We need the main seal of an outdoor-grade sensor case: IP67, -20 to +60 °C, opened every few years for a new battery.

It sits in a groove 1.8 mm wide and 3 mm deep. The groove's centreline is a closed loop, 60.6 x 84.1 mm overall with slightly bowed sides. At each corner it bends inward, 4.2 mm from the centre of a screw at ±22.7, ±36.7 mm from the middle. A tongue 1.2 mm wide enters the groove by 0.85 mm, and then the plastic faces meet.

Between the screws the cover may bow open by 0.3 mm over the years; at least 10% of squeeze must remain there. The seal must stay in its groove when the cover is turned over by hand. Make 20,000 a year.

A bow of 0.3 mm would ruin a thin seal, so this one uses the groove's full 3 mm of height. The tongue squeezes it by 0.85 mm, or 28%, and 0.55 mm or 18% is left where the cover bows.

Soft silicone, about 30 Shore A, keeps the load on the cover low and stays elastic in the cold. Rubber doesn't shrink in volume, so it needs somewhere to go. The section tapers from 1.5 mm at the foot to 0.7 at the top and fills about three quarters of the closed groove.

So slim a ring would fall out. Twenty-four round pips, 2.1 mm across and 1.2 high, wedge it in the 1.8 mm groove. It is compression moulded and parted at the edge of the foot, which keeps flash off both sealing faces.

CAD program (FreeCAD, mm):

```python
"""Gasket."""

import math
import FreeCAD as App
import Part
from FreeCAD import Vector

CASE_W = 65
CASE_H = 88.5
SIDE_R = 230
END_R = 170
RIM = 2.8
SCREW_X, SCREW_Y, BOSS_R, NOOK_R = 22.7, 36.7, 4.8, 2
TONGUE_W = 1.2
GROOVE_DEPTH = 3
GASKET_W, GASKET_TOP, GASKET_H, GASKET_R = 1.5, 0.7, GROOVE_DEPTH, 0.25
PIPS, PIP_D, PIP_H = 24, 2.1, 1.2  # they wedge the gasket in its groove


def polar(center, radius, angle):
    """The point of a circle at an angle in radians."""
    return center + Vector(radius * math.cos(angle), radius * math.sin(angle), 0)


def seal_line(outward=0):
    """The inner edge of the shell's rim, which passes inside the four screws."""
    inset = RIM - outward
    boss = BOSS_R - outward
    nook = max(NOOK_R + outward, NOOK_R / 2)
    screw = Vector(SCREW_X, SCREW_Y, 0)

    # the nooks touch the bowed flanks from inside
    side_r = SIDE_R - inset - nook
    side_angle = math.asin((SCREW_Y - boss - nook) / side_r)
    side_nook = polar(Vector(CASE_W / 2 - SIDE_R, 0, 0), side_r, side_angle)
    end_r = END_R - inset - nook
    end_angle = math.acos((SCREW_X - boss - nook) / end_r)
    end_nook = polar(Vector(0, CASE_H / 2 - END_R, 0), end_r, end_angle)

    # one corner, from the side flank around the screw to the end flank
    corner = [
        polar(side_nook, nook, side_angle),
        polar(side_nook, nook, (side_angle + math.pi / 2) / 2),
        side_nook + Vector(0, nook, 0),
        screw + Vector(0, -boss, 0),
        polar(screw, boss, math.radians(225)),
        screw + Vector(-boss, 0, 0),
        end_nook + Vector(nook, 0, 0),
        polar(end_nook, nook, end_angle / 2),
        polar(end_nook, nook, end_angle),
    ]

    # all corners counterclockwise, each followed by the middle of the next flank
    side = CASE_W / 2 - inset
    end = CASE_H / 2 - inset
    points = []
    for sx, sy, flank in (
        (1, 1, Vector(0, end, 0)),
        (-1, 1, Vector(-side, 0, 0)),
        (-1, -1, Vector(0, -end, 0)),
        (1, -1, Vector(side, 0, 0)),
    ):
        points += [Vector(sx * p.x, sy * p.y, 0) for p in corner][:: sx * sy]
        points.append(flank)
    points.append(points[0])

    edges = []
    for i in range(0, 40, 10):
        p = points[i : i + 11]
        edges += [
            Part.Arc(p[0], p[1], p[2]).toShape(),
            Part.LineSegment(p[2], p[3]).toShape(),
            Part.Arc(p[3], p[4], p[5]).toShape(),
            Part.LineSegment(p[5], p[6]).toShape(),
            Part.Arc(p[6], p[7], p[8]).toShape(),
            Part.Arc(p[8], p[9], p[10]).toShape(),
        ]
    # the line starts where it leaves the first screw
    return edges[3:] + edges[:3]


def position_at(edges, distance):
    """The point at a distance along a chain of edges."""
    for edge in edges:
        if distance <= edge.Length:
            return edge.valueAt(edge.getParameterByLength(distance))
        distance -= edge.Length
    return edges[-1].valueAt(edges[-1].LastParameter)


def drafted(bottom, top, height):
    """A prism with straight flanks from the bottom outline to the top one."""
    return Part.makeLoft([Part.Wire(bottom), Part.Wire(top).translated(Vector(0, 0, height))], True, True)


# a band along the middle of the tongue, which narrows toward its top
outside = drafted(seal_line((TONGUE_W + GASKET_W) / 2), seal_line((TONGUE_W + GASKET_TOP) / 2), GASKET_H)
inside = drafted(seal_line((TONGUE_W - GASKET_W) / 2), seal_line((TONGUE_W - GASKET_TOP) / 2), GASKET_H)
gasket = outside.cut(inside)
top_face = max(gasket.Faces, key=lambda f: f.CenterOfMass.z)
gasket = gasket.makeFillet(GASKET_R, top_face.Edges)

middle = seal_line(TONGUE_W / 2)
length = sum(edge.Length for edge in middle)
pips = [Part.makeCylinder(PIP_D / 2, PIP_H, position_at(middle, length * k / PIPS)) for k in range(PIPS)]

result = gasket.multiFuse(pips).removeSplitter()
Part.show(result)
```
